- Two posts guide a lifting plate over 60 mm and end its travel both ways. 600 a year.
- Datum: the top of a 25 mm aluminium base with a 20 mm bore right through, chamfered 0.5 at the top. A 30 mm washer and an M6 screw close the bore from below.
- A bronze bush in the plate slides on the post: bore 24 with a 0.5 chamfer at its lower mouth, running length 50. Its lower end must stop at 44 above the base.
- A second 30 mm washer, held by an M6 screw on the post's top, must meet a ledge in the bush when that ledge is 154 up.
- Side load at the bush: up to 1.3 kN, with the plate raised.
- End load in a fault: 8.6 kN a post.
- Greased, thousands of strokes a year, dusty air outside a bellows.

The bush slides here for years, so the post is C45, turned, hardened and ground. The running part is 23.96 in a 24 bore and ends 154 above the base, where the upper washer sits.

Below 44 the post thickens to 32. That shoulder is the lower stop: 8.6 kN on its flat ring, from 25.2 to 32, is 28 MPa. It also stands broad on the base. A 0.6 fillet eases the step; the bush's chamfer takes it in, but for less than 0.01 at the chamfer's edge.

The spigot, 19.96 across, ends 0.2 short of the base's underside, so the washer clamps the base and not the spigot.

With the plate up, the bush's middle is 129 above the base. If the clamping is ignored, the spigot's root carries 1,300 × 129 / 785 = 214 MPa, the highest stress in the post. At the shoulder it is 81. A sharp corner at the spigot's root would multiply the stress just where it is highest, and repeated side loads could crack the post there. So the root has a radius of 1, which keeps the peak to about 2.05 × 214 = 440 MPa. The post is hardened all over, to 45 HRC at least, and such steel bears some 550 in repeated bending. Below the shoulder that radius would ride on the base's 0.5 chamfer, so it lies in a recess, 1.2 deep, in the shoulder's underside. A ring from 25 to 32 is left to stand on the base, and 8.6 kN on it is 27 MPa. Both ends have M6 threads 15 deep.

The model, in CadQuery:

```python
"""Guide post. Its shoulder is the lift's lower stop, and the washer on its top the upper."""

import cadquery as cq

SKIRT_Z = 22
FINGER = 25  # the least gap that the deck and the lift's cover leave to what stands still (ISO 13854)
DECK_Z = 242
CLEAR_Z = DECK_Z - FINGER
PITCH = {3: 0.5, 4: 0.7, 5: 0.8, 6: 1.0, 8: 1.25}
TAP_DRILL = {3: 2.5, 4: 3.3, 5: 4.2, 6: 5.0, 8: 6.8}
PLAY = 0.04
SHEET_T = 2
BASE_T = 6
FLOOR = SKIRT_Z + BASE_T
SHAFT_D = 20
WASHER_T = 6
LIFT_COVER_Z = CLEAR_Z - SHEET_T
SCREW_TOP = LIFT_COVER_Z - 2  # screws and posts end under the lift's cover
LIFT_BASE_T = 25
GEAR_Z = FLOOR + LIFT_BASE_T
POST_D = 24
POST_FOOT = 32
POST_ROOT = 0.6
SPIGOT_ROOT, RECESS_W, RECESS_H = 1, 2.5, 1.2  # the recess keeps the root's radius clear of the base
GUIDE = (38, 62, 10, 50, 6, 68)
PLATE_Z = 165
POST_TOP = SCREW_TOP - WASHER_T


def tap(body, face, d, depth):
    """Blind thread in the middle of an end face, drilled two pitches deeper."""
    body = body.faces(face).workplane().hole(d, depth)
    return body.faces(face).workplane().hole(TAP_DRILL[d], depth + 2 * PITCH[d])


def rims(body, radii, level):
    """The circular edges of those radii, at that height."""
    return body.edges("%CIRCLE").filter(
        lambda e: abs(e.Center().z - level) < 0.01 and any(abs(e.radius() - r) < 0.01 for r in radii)
    )


spigot, run, foot = (SHAFT_D - PLAY) / 2, (POST_D - PLAY) / 2, 0.2 - LIFT_BASE_T
stop, top = PLATE_Z - GUIDE[5] - GEAR_Z, POST_TOP - GEAR_Z
recess = spigot + RECESS_W

post = (
    cq.Workplane("XZ")
    .polyline([
        (0, foot), (spigot, foot), (spigot, RECESS_H), (recess, RECESS_H), (recess, 0),
        (POST_FOOT / 2, 0), (POST_FOOT / 2, stop), (run, stop), (run, top), (0, top),
    ])
    .close()
    .revolve(360, (0, 0), (0, 1))
    .faces("<Z or >Z").edges().chamfer(1)
)
post = rims(post, (run,), stop).fillet(POST_ROOT)
post = rims(post, (spigot, recess), RECESS_H).fillet(SPIGOT_ROOT)
post = tap(post, ">Z", 6, 15)
post = tap(post, "<Z", 6, 15)

result = post
```
